In a refrigerated bath, a cradle with the filled tank rests on two uprights above the base. This is the rear one. Datum, in mm: x from the centre line, y forward from the inside of the cabinet's rear wall, z up from the base's floor.
- It carries the cradle's underside at z 256.5, with about 90 N.
- The base has 4.1 mm holes at x ±80, y 14. M4 studs point down from the cradle at the same x and y.
- The rear wall lies against it and is held by one M4 screw at x 0, z 236.
- Cooling air leaves through vents in that wall, over x ±44, z 11 to 198.
- Two cables come down through a grommet in the cradle, 23 mm across, at x -60, y 19.5.
- Foot nuts, 11 mm across, stand on the floor at x ±99, y 25.
- The compressor's charging tube ends at y 33.
- Yearly need: 1,500.

The upright must carry 90 N and yet let the air out through its middle. It is a channel in 1.5 mm galvanised steel, laser-cut and bent, with a ledge at the foot and one at the top. Both ledges point forward, because the cabinet wall lies against the back.

A 110 x 200 mm window bares the whole field of vents and leaves a 33 mm strip at each side. The load stands 13.25 mm in front of the web's middle, so the strips bend at 90 x 13.25 / (66 x 1.5² / 6) = 48 MPa, which this steel bears easily.

At 176 mm wide, the foot stays 5.5 mm clear of the foot nuts. The lower holes fit 4 mm rivets. The upper ones are 5.5 mm for M4 studs, to take up the error of two bends and of the cradle. A 25 mm notch in the top ledge clears the grommet. The rear wall's screw gets a pressed-in nut above the window.

The part in FreeCAD (millimetres):

```python
"""Rear support."""

import FreeCAD as App
import Part
from FreeCAD import Vector

THIN = 1
THICK = 1.5
BEND_R = 1.5
WIDE = 5.5
CLINCH = {3: 4.2, 4: 5.4, 6: 8.7}  # holes for clinch nuts
RIVET_HOLE = 4.1
REAR = 6
BASE_Z, CRADLE_Z = 10, 268
FLOOR = BASE_Z + THICK
REAR_SCREW = (0, 247.5)
SUPPORT_W = 176
LEDGE = 24
GROMMET = (-60, 26.5)


def pairs(x, *ys):
    return [(side * x, y) for y in ys for side in (-1, 1)]


FRAME_RIVETS = pairs(80, 21, 373)  # studs take their place at the top


def plan(y0, z=0):
    """Placement for the product's x and y on a piece whose origin lies at y0."""
    return App.Placement(Vector(0, -y0, z), App.Rotation())


def wall(y, z0=0):
    """Placement for the product's x and z on a piece whose origin lies at z0."""
    return App.Placement(Vector(0, y, -z0), App.Rotation(Vector(1, 0, 0), 90))


def pierce(part, plane, punch, places):
    """Cuts a hole (a diameter) or a window (a solid) at each place."""
    if not isinstance(punch, Part.Shape):
        punch = Part.makeCylinder(punch / 2, 5, Vector(0, 0, -2.5))
    for x, y in places:
        place = plane * App.Placement(Vector(x, y, 0), App.Rotation())
        part = part.cut(punch.transformed(place.toMatrix()))
    return part


def window(w, h, r=4, depth=2.5):
    box = Part.makeBox(w, h, 2 * depth, Vector(-w / 2, -h / 2, -depth))
    return box.makeFillet(r, [e for e in box.Edges if abs(e.CenterOfMass.z) < 0.01])


def bent_block(width, y0, y1, z0, z1, r):
    """A block with the two edges that run along x at y0 rounded."""
    box = Part.makeBox(width, y1 - y0, z1 - z0, Vector(-width / 2, y0, z0))
    edges = [e for e in box.Edges
             if abs(e.CenterOfMass.x) < 0.01 and abs(e.CenterOfMass.y - y0) < 0.01]
    return box.makeFillet(r, edges)


def upright(width, y0, places):
    """A channel that stands between base and cradle, the outside of its web on y = 0."""
    height = CRADLE_Z - FLOOR
    outside = bent_block(width, 0, LEDGE, 0, height, BEND_R + THICK)
    inside = bent_block(width + 2, THICK, LEDGE + 1, THICK, height - THICK, BEND_R)
    channel = outside.cut(inside)
    channel = pierce(channel, plan(y0), RIVET_HOLE, places)
    return pierce(channel, plan(y0, height), WIDE, places)


support = upright(SUPPORT_W, REAR + THIN, FRAME_RIVETS[:2])
support = pierce(support, wall(0, FLOOR), window(110, 200), [(0, 120)])
support = pierce(support, wall(0, FLOOR), CLINCH[4], [REAR_SCREW])
support = pierce(support, plan(REAR + THIN, CRADLE_Z - FLOOR), window(25, 25), [GROMMET])

result = support
Part.show(result)
```
